A robot's screen stands on a hollow mast that must lift off its deck, and this piece is the stump the mast slides over. Taking the deck's top as zero, the deck is a 3 mm aluminium plate on 20 mm ribs. The mast's foot is 116 mm wide and 36 mm deep inside, and is held from the front by four M4 screws at ±32 mm, 14 and 74 mm up. The mast's cables, up to 4 mm thick, end in a plug of 40 × 17 mm that has to pass down through the stump; the cables themselves run rearward under the plate. Someone may push the mast with 200 N at 600 mm. Yearly need: 200.

It has to be hollow for the plug and thick enough for threads, which a stock tube gives at once. I take 6063-T6, 100 × 35 mm with 5 mm walls, sawn to 115 mm. It fills the mast's depth to within 1 mm, and the plug passes its 90 × 25 mm inside.

The tube starts level with the ribs' undersides, 23 mm down, so plate and ribs can both be welded to it, and stands 92 mm above the deck. The push gives 120 N·m at the deck, or about 9 MPa in the tube. Pushed backward, the mast bears on the top edge and pulls about 650 N on each lower screw. The 5 mm wall gives each M4 thread 1.25 diameters.

A notch 50 mm wide and 17 mm high in the rear wall lets the cables out below the plate. Its corners are rounded 6 mm, and the piece is tumbled so that no edge cuts them.

The model, in CadQuery:

```python
"""Mast socket.

z = 0 is the tube's lower end, 23 mm below the deck's top, and the front is at -y. DECK_TOP and POST_TOP are heights above the floor.
"""

import cadquery as cq

SIDES = (1, -1)  # left, right
PLATE = 3
DECK_TOP = 303
RIB_H = 20
POST_TOP = DECK_TOP - PLATE - RIB_H
SOCKET_W, SOCKET_D, SOCKET_WALL, SOCKET_H, SOCKET_NOTCH, SOCKET_NOTCH_R = 100, 35, 5, 92, (50, 17), 6
MAST_SCREW_X = 32
MAST_SCREW_Z = (14, 74)
MAST_SCREWS = [(s * MAST_SCREW_X, z) for z in MAST_SCREW_Z for s in SIDES]

socket = (
    cq.Workplane("XY")
    .rect(SOCKET_W, SOCKET_D)
    .rect(SOCKET_W - 2 * SOCKET_WALL, SOCKET_D - 2 * SOCKET_WALL)
    .extrude(DECK_TOP - POST_TOP + SOCKET_H)
)

notch = (  # the mast's cables leave here
    cq.Workplane("XZ")
    .rect(SOCKET_NOTCH[0], 2 * SOCKET_NOTCH[1])
    .extrude(-SOCKET_D)
    .edges("|Y")
    .fillet(SOCKET_NOTCH_R)
)

screws = (  # M4
    cq.Workplane("XZ")
    .pushPoints([(x, DECK_TOP - POST_TOP + z) for x, z in MAST_SCREWS])
    .circle(2)
    .extrude(SOCKET_D)
)

result = socket.cut(notch).cut(screws)
```
